Welding wire of 1.2 mm, live at welding voltage, passes through three sheet metal walls on a robot, and this part leads it through and holds the ends of its 11 mm plastic liners. Each wall is 2 or 3 mm thick with a 20.5 mm hole; behind it there is either an M20 × 1.5 nut 10 mm thick or a gland with the same thread 14 mm deep. A liner may arrive from either side and must stop inside while the wire runs on, and the one on the front must not be pulled or pushed out by the feed; 1,200 a year.

The live wire rubs here and must not touch the sheet, so I choose acetal: it insulates and slides well. It is turned from rod and drilled from both ends.

An M20 stud 14 mm long passes a 3 mm wall and a 10 mm nut with 1 mm to spare. A relief beside the collar lets the collar sit flat on the sheet. Both bores are 11.5 mm for the 11 mm liner and narrow in cones to a 4 mm throat, 2.5 mm long. A liner stops in its cone, and the wire is led into the throat from either side. The 39 mm collar gives nearly 14 mm of wall, enough thread for an M5 set screw that bears on the front liner.

CAD program (build123d, mm):

```python
"""Wire guide."""

from build123d import *

LEAD_IN = 0.5
X = Vector(1, 0, 0)
Y = Vector(0, 1, 0)


def seat(at, out, across=None):
    """A place whose z points along out."""
    return Location(Plane(at, x_dir=across or (Y if abs(out.X) > 0.9 else X), z_dir=out))


def lift(z):
    return Pos(0, 0, z)


def eased(profile, size=LEAD_IN):
    """An anticlockwise (diameter, z) outline with a chamfer on each square outside corner."""
    points, out = [Vector(d / 2, z) for d, z in profile], []
    for before, p, after in zip(points[-1:] + points, points, points[1:] + points[:1]):
        a, b = p - before, after - p
        c = min(size, 0.3 * a.length, 0.3 * b.length)
        square = p.X > 0 and a.normalized().cross(b.normalized()).Z > 0.99
        out += [p - a.normalized() * c, p + b.normalized() * c] if square and c else [p]
    return [(round(2 * p.X, 3), round(p.Y, 3)) for p in out]


def turned(profile, size=LEAD_IN):
    """The body of revolution of an anticlockwise (diameter, z) outline."""
    with BuildPart() as piece:
        with BuildSketch(Plane.XZ):
            Polygon(*[(d / 2, z) for d, z in eased(profile, size)], align=None)
        revolve(axis=Axis.Z)
    return piece.part


def tube(bore, outside, z0, z1, size=0):
    return turned([(bore, z0), (outside, z0), (outside, z1), (bore, z1)], size)


def cut(tool, *seats):
    """Takes the tool out of the piece being built, at each seat."""
    add([at * tool for at in seats] or tool, mode=Mode.SUBTRACT)


def drilled(seats, d, depth):
    cut(tube(0, d, -depth, 1), *seats)


GUIDE_THREAD = 20
GUIDE_STUD = 14
GUIDE_D = 39
LINER_D = 11
GUIDE_SCREW = seat((LINER_D / 2, 0, 15), X)
LINER_SEATS, WIRE_WAY = [(LINER_D + 0.5, z) for z in (-1, 6)], 4  # a liner bears in the cone at either end, and the wire passes between them
WIRE_GUIDE_PROFILE = [(LINER_D + 0.5, -GUIDE_STUD), (GUIDE_THREAD, -GUIDE_STUD), (GUIDE_THREAD, -3), (17.7, -3), (17.7, 0), (GUIDE_D, 0), (GUIDE_D, 22), (34, 26), (LINER_D + 0.5, 26),
                      LINER_SEATS[1], (WIRE_WAY, 3.75), (WIRE_WAY, 1.25), LINER_SEATS[0]]

wall = (GUIDE_D - LINER_D) / 2
with BuildPart() as guide:
    add(turned(WIRE_GUIDE_PROFILE))
    drilled([GUIDE_SCREW * lift(wall)], 5, wall + 1)

result = guide.part
```
